A drone's motor stands on the 2 mm floor of a glass-filled nylon cup, and we need a backing piece under that floor for the motor's screws to pull against. From the motor's axis, the motor has four M3 threads, 4 mm deep, on the diagonals: two opposite ones at 9.5 mm and two at 12.5 mm; the floor has a 10 mm centre hole, four 9 mm air holes at 13 mm on the cross axes, and from one of these a 9 mm wide way for the leads out to the wall, all of which must stay open. Below the floor the cup's bore is 43.2 mm, with a 0.8 mm round in the corner and 12 mm of depth; the motor pulls up with 20 N and twists with 0.45 N m at most. Yearly need: 900.

Nylon creeps under small screw heads, and then the motor works loose. A metal disc spreads the clamping over the floor, so motor base and disc grip the nylon between them.

It is a flat piece with many openings: laser-cut 6061-T6, tumbled and anodised. The diameter is 43.2 − 2 × (0.8 + 0.1) = 41.4 mm. The disc clears the corner's round by 0.1 mm a side, and the round centres it.

At 2.5 mm thick, disc and floor take 4.5 mm of an M3 × 8 screw. The other 3.5 mm engages the 4 mm thread without coming through.

The openings repeat those of the floor: centre hole, air holes and the way for the leads, which is open to the edge. The screw holes are 3.4 mm. The thinnest bridge, between a screw hole and the centre hole, is 2.8 mm.

The model, in CadQuery:

```python
"""Motor seat."""

import math
import cadquery as cq

GLUE = 0.1  # here the seat's clearance to the corner's round, a side; the seat is not glued
POD_WALL = 1.6
CUP_BORE = 43.2
POD_CORNER_R = POD_WALL / 2
SEAT_D, SEAT_T = CUP_BORE - 2 * (POD_CORNER_R + GLUE), 2.5  # the corner's round centres the seat, which clamps the floor against the motor
SEAT_EYE_D, SEAT_VENT_D, SEAT_VENT_R = 10, 9, 13
MOTOR_HOLES = [(x * math.sqrt(0.5), y * math.sqrt(0.5)) for x, y in ((9.5, 9.5), (-9.5, -9.5), (12.5, -12.5), (-12.5, 12.5))]  # M3, 19 and 25 apart
M3_CLEAR = 3.4


def seat_openings():
    """Through the cup's floor and the seat under it: the motor's shaft, screws, cooling air and leads."""
    return (
        cq.Workplane("XY")
        .circle(SEAT_EYE_D / 2)
        .pushPoints(MOTOR_HOLES)
        .circle(M3_CLEAR / 2)
        .polarArray(SEAT_VENT_R, -90, 180, 3)
        .circle(SEAT_VENT_D / 2)
        # the fourth vent runs out through the rim
        .pushPoints([(SEAT_VENT_D / 2 - SEAT_VENT_R - CUP_BORE / 4, 0)])
        .slot2D(CUP_BORE / 2, SEAT_VENT_D)
        .extrude(SEAT_T)
    )


seat = cq.Workplane("XY").circle(SEAT_D / 2).extrude(SEAT_T).cut(seat_openings())

result = seat
```
